Design the screw that pushes up the top stage of a telescopic column. It hangs from the stage's top plate and must not turn; a nut with a Tr10 x 2 right-hand thread turns on it.

Heights from the screw's lower end:
- The top plate offers a 9.1 mm bore from 446 mm to a shoulder at 465 mm, a 4.5 mm hole through that shoulder for an M4 screw from above, and an M4 set screw from the side at 450 mm.
- The nut is 20 mm high. It works from the lower end up to 320 mm.
- The lower part runs inside a turning tube of 11 mm bore. A bush held by an M4 screw goes on the lower end.

At stall the nut pushes with 225 N and drags with about 0.3 N m. Fully raised, 426 mm of screw stands free between nut and top plate. The whole mast should be light. 100 a year.

A long thin screw in compression is a buckling question. The thread's core is about 7.5 mm, so I = 155 mm⁴. In aluminium, pinned at both ends over 426 mm, it buckles at π² × 69,000 × 155 / 426² = 580 N. That is 2.6 times the stall load, so steel isn't needed and the mast stays light.

The thread is rolled on 9 mm drawn bar, which is its pitch diameter, then anodised as the nut's running surface. Rolling raises the crests to 10 mm, which leaves 0.5 mm a side in the turning tube.

The top 30 mm stays unrolled. At 9 mm it slides into the plate's bore without more turning and bears on the shoulder, so the push doesn't go through a screw. A flat 0.5 mm deep and 6 mm long at 450 mm takes the set screw that stops it turning.

Both ends are tapped M4, 8 mm deep. Total length is 465 mm.

CAD program (build123d, mm):

```python
"""Spindle. Thread-rolled; it hangs from the top plate and doesn't turn"""

from build123d import *

STROKE = 300  # of each of the two stages
UP = (Align.CENTER, Align.CENTER, Align.MIN)
PITCH = {2: 0.4, 3: 0.5, 4: 0.7, 5: 0.8, 6: 1}
OUTER_Z = (237, 912)  # the top stage's tube, lowered: its foot and top above the floor
SPINDLE_D = 10
SPINDLE_BLANK = 9
CARRIER_Z = (718, 729, 744)
SPINDLE_Z, SPINDLE_PLAIN = (CARRIER_Z[2] - STROKE, 909), 30
TOP_PLUG = 14
TOP_BOSS = (22, 8)


def radial(angle, r, z):
    """A place at radius r whose z points away from the axis and whose y points up."""
    return Rot(0, 0, angle) * Pos(r, 0, z) * Plane.YZ.location


def half_section(*points):
    """Half of a round piece about z, from (diameter, z) points."""
    with BuildSketch(Plane.XZ) as s:
        Polygon(*[(d / 2, z) for d, z in points], align=None)
    return s.sketch


def tapped(size, depth):
    """The room of a blind tapped hole under z = 0: thread, three pitches of core hole, drill point."""
    core, end = round(size - PITCH[size], 1), depth + 3 * PITCH[size]
    with BuildPart() as p:
        revolve(half_section((0, 1), (0, -end - 0.3 * core), (core, -end), (core, -depth), (size, -depth), (size, 1)), Axis.Z)
    return p.part


SPINDLE_L, SPINDLE_TAP, SPINDLE_FLAT, FLAT_L = SPINDLE_Z[1] - SPINDLE_Z[0], 8, 4, 6
BOSS_SCREW_Z = OUTER_Z[1] - TOP_PLUG - TOP_BOSS[1] / 2

with BuildPart() as p:
    Cylinder(SPINDLE_BLANK / 2, SPINDLE_L, align=UP)
    Cylinder(SPINDLE_D / 2, SPINDLE_L - SPINDLE_PLAIN, align=UP)
    with Locations(Pos(0, 0, SPINDLE_L), Rot(180, 0, 0)):
        add(tapped(4, SPINDLE_TAP), mode=Mode.SUBTRACT)
    with Locations(radial(0, SPINDLE_FLAT, BOSS_SCREW_Z - SPINDLE_Z[0])):
        Box(SPINDLE_D, FLAT_L, 2, align=UP, mode=Mode.SUBTRACT)

result = p.part
```
